Please design the body of a pneumatic gripper, 1,500 a year. Datum: axis and underside; jaws at 90°, 210°, 330°, lands midway.

Piston Ø44.7×5.5, with X-ring 39.34×2.62 in a Ø40.6 groove, rises 7.15 from z4, with a Ø22×4 cup on top; rod Ø13.94 with X-ring 14×1.78; wedge arms 9.93 wide, 10.7 high, to r18, lowest at z20.3.

Jaw feet 17.43×8.43, necks 9.8, underside z24.03, with screws 0.3 proud at z26.4; 200 N acts 73 mm above mid-foot.

On the lands: top-plate screws M2.5 at r9.5, pusher guides Ø7×15 at r17.75, robot screws M5/M6 at r28. Dowels Ø4 at r28, 120° and 300°.

Cover: spigot Ø44.88×4, O-ring 44.17×1.78, eight M3 at r27.5, 30°±33/76/104/157.

Air, 8 bar: M5 fittings at 15° (opens) and 45°, feeds below at r27.3.

M5 switches stand at r28 under jaws 90° and 210°; a bracket hangs under 330°; label 25.4×9.6 at 240°. Oil mist; keep it light.

One block has to be cylinder, guide and mounting, and stay light. I turn it from 7075 bar, mill it from both ends and round the side, and hard anodise it, so that bore and guides need no liners.

The bore is 45 mm. A 21 mm boss hangs 5 mm below the cylinder roof and dips into the piston's cup. It gives the rod a bore 7.35 mm long without adding all of that length to the height, and its end stops the piston after 7.15 mm.

The T-slots are 17.5 × 8.5 mm at the foot, 0.07 mm more than the jaw's foot before anodising, and 10 mm at the neck. Shoulders 6 mm thick hold the feet down against 200 N × 73 mm = 14.6 Nm. A groove 1 mm deep in one flank clears the proud screws. Wells 4 mm deep below the guides take the wedge's arms when the jaws are closed.

The robot screws share one hole: M5 passes through the core of the M6 thread.

CAD program (build123d, mm):

```python
"""Housing."""

from collections import namedtuple
from math import asin, cos, degrees, radians, sin, sqrt, tan
from build123d import *

Tapped = namedtuple("Tapped", "d pitch core thread drilled")
DRILL_POINT = 140
MOUTH = 0.2  # chamfer at the mouth of a hole
EDGE = 0.3  # chamfer on small edges, and lead-in
BODY_D = 64
BODY_R = BODY_D / 2
HOUSING_H = 38.5
RIM_EDGE = 0.5
JAW_ANGLES = (90, 210, 330)
LAND = 60  # from a jaw to the middle of the land beside it
LAND_ANGLES = tuple((a + LAND) % 360 for a in JAW_ANGLES)
FACET_R = 22.5  # where a facet meets the top
FACET_LEAN = 30
BLEND_W, BLEND_DEPTH = 0.3, 0.45  # chamfer round a bore that breaks through a facet
STROKE = 6  # of each jaw
WEDGE_ANGLE = 41.5  # from the axis
HOOK_PLAY = 0.2  # taken up before the jaws grip
BORE_D, ROD_BORE_D = 45, 14
BORE_LEAD_L, BORE_LEAD_W = 0.8, 0.45  # its mouth is wider than the free piston seal
NECK_W, FOOT_W, FOOT_H, SLOT_DEPTH = 10, 17.5, 8.5, 14.5
FLOOR_Z = HOUSING_H - SLOT_DEPTH
GUIDE_PLAY = 0.07  # 0.045 once the housing is anodised
RELIEF_H, RELIEF_DEPTH = 3.6, 1  # groove that clears the cam's clamp screw
FLOOR_SPAN = degrees(asin(FOOT_W / BODY_D))  # half the angle of a floor's outer edge
WELL_DEPTH, WELL_R, WELL_CORNER = 4, 21, 3.5  # the wedge sinks below the guides
WELL_Z = FLOOR_Z - WELL_DEPTH
SPIGOT_H = 4
COVER_GLAND_D, COVER_GLAND_H = 47.8, 2.1
GLAND_LEAD_L, GLAND_LEAD_ANGLE, GLAND_LEAD_R = 0.9, 20, 0.2  # ISO 3601-2 lead-in with rounded edges; it ends below the sealing line
GLAND_MOUTH_D = COVER_GLAND_D + 2 * GLAND_LEAD_L * tan(radians(GLAND_LEAD_ANGLE))  # takes in the ring as it sits on the spigot
PISTON_T = 5.5
ROD_SEAT_DEPTH = 1.5
BOSS_D, BOSS_FILLET = 21, 1
ROOF_GAP = 1
LOST_MOTION = round(HOOK_PLAY / cos(radians(WEDGE_ANGLE)) + GUIDE_PLAY * tan(radians(WEDGE_ANGLE)), 2)  # at a jaw, on reversing
TRAVEL = round((STROKE + LOST_MOTION) / tan(radians(WEDGE_ANGLE)), 2)  # of the piston
BOSS_Z = SPIGOT_H + ROD_SEAT_DEPTH + TRAVEL
ROOF_Z = SPIGOT_H + PISTON_T + TRAVEL + ROOF_GAP
ROD_GROOVE_D, ROD_GROOVE_W = 17, 2.15
ROD_SEAL_Z = (BOSS_Z + WELL_Z) / 2
JAW_EDGE = 0.4
CAM_SCREW_Z = 2.4
PLATE_SCREW_R = 9.5
PLATE_TAP = Tapped(2.5, 0.45, 2.05, SLOT_DEPTH - FOOT_H, SLOT_DEPTH - FOOT_H)
BOLT_R, SCALLOP_W, SEAT_Z, SEAT_EDGE = 28, 10, 20.6, 0.35
SEAT_SPAN = degrees(asin(SCALLOP_W / BODY_D))  # half the angle of a seat's outer edge
BOLT_TAP = Tapped(6, 1, 5.1, 10, SEAT_Z)
DOWEL_ANGLES = (120, 300)
DOWEL_D = 4
DOWEL_DEPTH = 6
DOWEL_DRILL, DOWEL_DRILLED = 3.8, 7
PORT_SIDE, PORT_SPREAD, PORT_Z = 30, 15, 5
PORT_A, PORT_B = PORT_ANGLES = (PORT_SIDE - PORT_SPREAD, PORT_SIDE + PORT_SPREAD)
PORT_FACE_D, PORT_FACE_R = 9, 31.6  # ISO 16030 sealing face for M5 fittings
PORT_TAP = Tapped(5, 0.8, 4.2, 6.2, 7.4)  # M5 pneumatic port with 5 mm of full thread
RISER_D, JET_D = 2.5, 2
JET_Z = {PORT_A: 4, PORT_B: 16.6}  # where the air enters the bore
RISER_H = {PORT_A: PORT_Z, PORT_B: JET_Z[PORT_B] + 1.6}
PLUG_TAP = Tapped(3, 0.5, 2.5, 5.5, 7)  # closes the cross hole of port B
FEED_R = 27.3  # risers, and hose-free feeds in the mounting face
LINK_SEAT_D = 5
LINK_SEAT_DEPTH = 0.75
COVER_SCREW_R = 27.5
COVER_SCREW_ANGLES = sorted((PORT_SIDE + s * a) % 360 for a in (33, 76, 104, 157) for s in (1, -1))
COVER_TAP = Tapped(3, 0.5, 2.5, 7, 8.5)
POCKET_R, POCKET_D, POCKET_EDGE = 17.75, 7, 0.45
POCKET_DEPTH = 15
LOCK_D, LOCK_Z, LOCK_FLOOR_R = 6, 33, 16.5
LOCK_OFFSET = POCKET_R * sin(radians(LAND))
LOCK_TAP = Tapped(3, 0.5, 2.5, 5, 5)
OPEN_SIDE, CLOSED_SIDE = SWITCH_ANGLES = JAW_ANGLES[:2]
NOTCH_W, NOTCH_H = 6, 10
SWITCH_R, SWITCH_D = 28, 5.1
CLAMP_Z, CLAMP_BORE_D = 16.5, 5.5
CLAMP_FLOOR = 9  # from the switch's axis
CLAMP_TAP = Tapped(3, 0.5, 2.5, 7.5, 7.5)
CLIP_OFFSET, CLIP_R, CLIP_MOUTH = 8, 31.5, 0.7  # thread for a cable clip, parallel to the jaw; it starts outside the wall
CLIP_TAP = Tapped(3, 0.5, 2.5, 5.5, 7)
BRACKET_ANGLE = JAW_ANGLES[2]
FLAT_R, FLAT_Z = 30.5, 0.8
GROOVE_D, GROOVE_R, GROOVE_Z = 6, 31.5, 15.4
GROOVE_LIP_Z = GROOVE_Z - sqrt((GROOVE_D / 2) ** 2 - (GROOVE_R - FLAT_R) ** 2)
BRACKET_TAP_Z = 4.6
BRACKET_TAP = Tapped(3, 0.5, 2.5, 4.5, 6)
LABEL_ANGLE, LABEL_Z, LABEL_FLOOR_R = 240, 13.8, 31.1
RECESS_W, RECESS_L = 10.2, 26
BELOW = (Align.CENTER, Align.CENTER, Align.MAX)
ABOVE = (Align.CENTER, Align.CENTER, Align.MIN)
OUTWARD = (Align.MIN, Align.CENTER, Align.MIN)
CUT = Mode.SUBTRACT


def from_above(angle, r, z):
    """A place at that angle and radius, facing up."""
    return Rot(0, 0, angle) * Pos(r, 0, z)


def from_below(angle, r, z=0):
    """A place at that angle and radius, facing down."""
    return from_above(angle, r, z) * Rot(180, 0, 0)


def from_side(angle, r, z, offset=0):
    """A place facing outward at that angle; its x runs round the body and its y is up."""
    return Rot(0, 0, angle) * Plane((r, offset, z), x_dir=(0, 1, 0), z_dir=(1, 0, 0)).location


def facet_plane(angle):
    """The facet of the land at that angle; x runs down its slope."""
    return Plane(from_above(angle, FACET_R, HOUSING_H) * Rot(0, 90 - FACET_LEAN, 0))


def bore(d, depth, point=False):
    """A hole at each current location, with a flat floor or the drill's point."""
    Cylinder(d / 2, depth, align=BELOW, mode=CUT)
    if point:
        with Locations((0, 0, -depth)):
            Cone(0, d / 2, d / 2 / tan(radians(DRILL_POINT / 2)), align=BELOW, mode=CUT)


def countersink(d):
    """A 90 degree cone of that diameter at each current location."""
    Cone(0, d / 2, d / 2, align=BELOW, mode=CUT)


def tapped_hole(tap, mouth=MOUTH):
    """A tapped hole at each current location."""
    if tap.drilled > tap.thread:
        bore(tap.core, tap.drilled, point=True)
    bore(tap.d, tap.thread)
    if mouth:
        countersink(tap.d + 2 * mouth)


def blend_section(facet, place, d, depth):
    """Plane and half axes of the chamfer round a slanting bore, at a depth below the facet."""
    axis, normal = Plane(place).z_dir, facet.z_dir
    centre = place.position + axis * (((facet.origin - place.position).dot(normal) - depth) / axis.dot(normal))
    r = d / 2 + BLEND_W * (1 - depth / BLEND_DEPTH)
    return Plane(centre, x_dir=axis - normal * axis.dot(normal), z_dir=normal), r / axis.dot(normal), r


def facet_blend(facet, place, d):
    """The chamfer round a bore that breaks through a facet, as a solid to take away."""
    with BuildPart(mode=Mode.PRIVATE) as blend:
        for depth in (1.2 * BLEND_DEPTH, -0.2 * BLEND_DEPTH):
            plane, long, short = blend_section(facet, place, d, depth)
            with BuildSketch(plane):
                Ellipse(long, short)
        loft(ruled=True)
    return blend.part


def wall_chamfer(angle, span, z, size):
    """The chamfer where a level floor runs out through the round wall, as a solid to take away."""
    with BuildPart(mode=Mode.PRIVATE) as edge:
        with BuildSketch(Plane.XZ.rotated((0, 0, angle - span))):
            Polygon((BODY_R - size, z), (BODY_R + 1, z - size - 1), (BODY_R + 1, z), align=None)
        revolve(axis=Axis.Z, revolution_arc=2 * span)
    return edge.part


with BuildPart() as housing:
    # Round body with three facets
    Cylinder(BODY_R, HOUSING_H, align=ABOVE, rotation=(0, 0, JAW_ANGLES[0]))
    for angle in LAND_ANGLES:
        split(bisect_by=facet_plane(angle), keep=Keep.BOTTOM)
    chamfer([e for e in housing.edges() if e.bounding_box().min.Z > SEAT_Z], RIM_EDGE)
    chamfer(housing.edges().group_by(Axis.Z)[0], EDGE)

    # Cylinder with the cover's gland, and the boss with rod bore and rod seal groove
    r, rod = BORE_D / 2, ROD_BORE_D / 2
    lead_in = [(GLAND_MOUTH_D / 2, 0), (COVER_GLAND_D / 2, GLAND_LEAD_L)]
    with BuildSketch(Plane.XZ) as cylinder:
        Polygon((0, -1), (BODY_R, -1), (BODY_R, 0), *lead_in, (COVER_GLAND_D / 2, COVER_GLAND_H), (r + BORE_LEAD_W, COVER_GLAND_H),
                (r, COVER_GLAND_H + BORE_LEAD_L), (r, ROOF_Z), (BOSS_D / 2, ROOF_Z), (BOSS_D / 2, BOSS_Z), (rod + MOUTH, BOSS_Z),
                (rod, BOSS_Z + MOUTH), (rod, HOUSING_H - EDGE), (rod + EDGE, HOUSING_H), (0, HOUSING_H), align=None)
        fillet([cylinder.vertices().sort_by_distance((*p, 0))[0] for p in lead_in], GLAND_LEAD_R)
        fillet(cylinder.vertices().sort_by_distance((BOSS_D / 2, ROOF_Z, 0))[0], BOSS_FILLET)
        with Locations((0, ROD_SEAL_Z)):
            Rectangle(ROD_GROOVE_D / 2, ROD_GROOVE_W, align=(Align.MIN, Align.CENTER))
    revolve(axis=Axis.Z, mode=CUT)

    # T-slot guides, and the well for the wedge's arms
    with BuildSketch(*[Plane(from_side(a, 0, FLOOR_Z)) for a in JAW_ANGLES]):
        Rectangle(FOOT_W, FOOT_H, align=(Align.CENTER, Align.MIN))
        Rectangle(NECK_W, SLOT_DEPTH, align=(Align.CENTER, Align.MIN))
        with Locations((0, SLOT_DEPTH)):
            Trapezoid(NECK_W + 4 * JAW_EDGE, 2 * JAW_EDGE, 45, rotation=180)
        with Locations((FOOT_W / 2, CAM_SCREW_Z)):
            Rectangle(2 * RELIEF_DEPTH, RELIEF_H)
    extrude(amount=BODY_R + 1, mode=CUT)
    with BuildSketch(Plane.XY.offset(FLOOR_Z)):
        with PolarLocations(WELL_R / 2, 3, JAW_ANGLES[0]):
            RectangleRounded(WELL_R, NECK_W, WELL_CORNER)
    extrude(amount=-WELL_DEPTH, mode=CUT)
    for angle in JAW_ANGLES:
        add(wall_chamfer(angle, FLOOR_SPAN, FLOOR_Z, RIM_EDGE), mode=CUT)

    # Scallops and mounting holes
    with BuildSketch(Plane.XY.offset(SEAT_Z)):
        with PolarLocations(BOLT_R + SCALLOP_W / 2, 3, LAND_ANGLES[0]):
            SlotCenterToCenter(SCALLOP_W, SCALLOP_W)
    extrude(amount=HOUSING_H, mode=CUT)
    for angle in LAND_ANGLES:
        add(facet_blend(facet_plane(angle), from_above(angle, BOLT_R, SEAT_Z), SCALLOP_W), mode=CUT)
        add(wall_chamfer(angle, SEAT_SPAN, SEAT_Z, SEAT_EDGE), mode=CUT)
    with Locations(*[from_below(a, BOLT_R) for a in LAND_ANGLES]):
        tapped_hole(BOLT_TAP)
    with Locations(*[from_above(a, BOLT_R, SEAT_Z) for a in LAND_ANGLES]):
        countersink(BOLT_TAP.core + 2 * MOUTH)
    with Locations(*[from_below(a, BOLT_R) for a in DOWEL_ANGLES]):
        bore(DOWEL_DRILL, DOWEL_DRILLED, point=True)
        bore(DOWEL_D, DOWEL_DEPTH)
        countersink(DOWEL_D + 2 * EDGE)

    # Threads for top plate and cover
    with Locations(*[from_above(a, PLATE_SCREW_R, HOUSING_H) for a in LAND_ANGLES]):
        tapped_hole(PLATE_TAP)
    with Locations(*[from_below(a, COVER_SCREW_R) for a in COVER_SCREW_ANGLES]):
        tapped_hole(COVER_TAP)

    # Pusher pockets and their locking threads
    with Locations(*[from_above(a, POCKET_R, HOUSING_H) for a in LAND_ANGLES]):
        bore(POCKET_D, POCKET_DEPTH)
        countersink(POCKET_D + 2 * POCKET_EDGE)
    for angle in JAW_ANGLES:
        floor = from_side(angle, LOCK_FLOOR_R, LOCK_Z, LOCK_OFFSET)
        with Locations(floor):
            Cylinder(LOCK_D / 2, BODY_R, align=ABOVE, mode=CUT)
            tapped_hole(LOCK_TAP)
        add(facet_blend(facet_plane(angle + LAND), floor, LOCK_D), mode=CUT)

    # Switch seats: cable notch, bore, clamping thread and clip thread
    with BuildSketch():
        with Locations(*[from_above(a, SWITCH_R + NOTCH_W / 2, 0) for a in SWITCH_ANGLES]):
            SlotCenterToCenter(NOTCH_W, NOTCH_W)
    extrude(amount=NOTCH_H, mode=CUT)
    with Locations(*[from_below(a, SWITCH_R, NOTCH_H) for a in SWITCH_ANGLES]):
        bore(SWITCH_D, FLOOR_Z - NOTCH_H)
    with Locations(*[from_side(a - 90, CLAMP_FLOOR, CLAMP_Z, SWITCH_R) for a in SWITCH_ANGLES]):
        Cylinder(CLAMP_BORE_D / 2, BODY_R, align=ABOVE, mode=CUT)
        tapped_hole(CLAMP_TAP)
    with Locations(*[from_side(a, CLIP_R, CLAMP_Z, CLIP_OFFSET) for a in SWITCH_ANGLES]):
        tapped_hole(CLIP_TAP, CLIP_MOUTH)

    # Bracket seat
    with Locations(from_above(BRACKET_ANGLE, FLAT_R, FLAT_Z)):
        Box(GROOVE_D, BODY_R, GROOVE_Z - FLAT_Z, align=OUTWARD, mode=CUT)
    with Locations(from_above(BRACKET_ANGLE, GROOVE_R, GROOVE_Z)):
        Cylinder(GROOVE_D / 2, BODY_D, rotation=(90, 0, 0), mode=CUT)
    with BuildSketch(Plane.XZ.rotated((0, 0, BRACKET_ANGLE))), Locations((FLAT_R, GROOVE_LIP_Z + EDGE)):
        RegularPolygon(2 * EDGE, 4)
    extrude(amount=BODY_R, both=True, mode=CUT)
    with Locations(from_side(BRACKET_ANGLE, FLAT_R, BRACKET_TAP_Z)):
        tapped_hole(BRACKET_TAP)

    # Label recess
    with BuildSketch(Plane(from_side(LABEL_ANGLE, LABEL_FLOOR_R, LABEL_Z))):
        SlotOverall(RECESS_L, RECESS_W, rotation=90)
    extrude(amount=BODY_R, mode=CUT)

    # Air ports, risers and jets
    for angle in PORT_ANGLES:
        with Locations(from_side(angle, PORT_FACE_R, PORT_Z)):
            Cylinder(PORT_FACE_D / 2, 1, align=ABOVE, mode=CUT)
            tapped_hole(PORT_TAP)
        with Locations(from_side(angle, BODY_R, JET_Z[angle])):
            bore(JET_D, BODY_R - r + 1)
        with Locations(from_below(angle, FEED_R)):
            bore(RISER_D, RISER_H[angle], point=True)
            bore(LINK_SEAT_D, LINK_SEAT_DEPTH)
    with Locations(from_side(PORT_B, BODY_R, JET_Z[PORT_B])):
        tapped_hole(PLUG_TAP)

result = housing.part
```
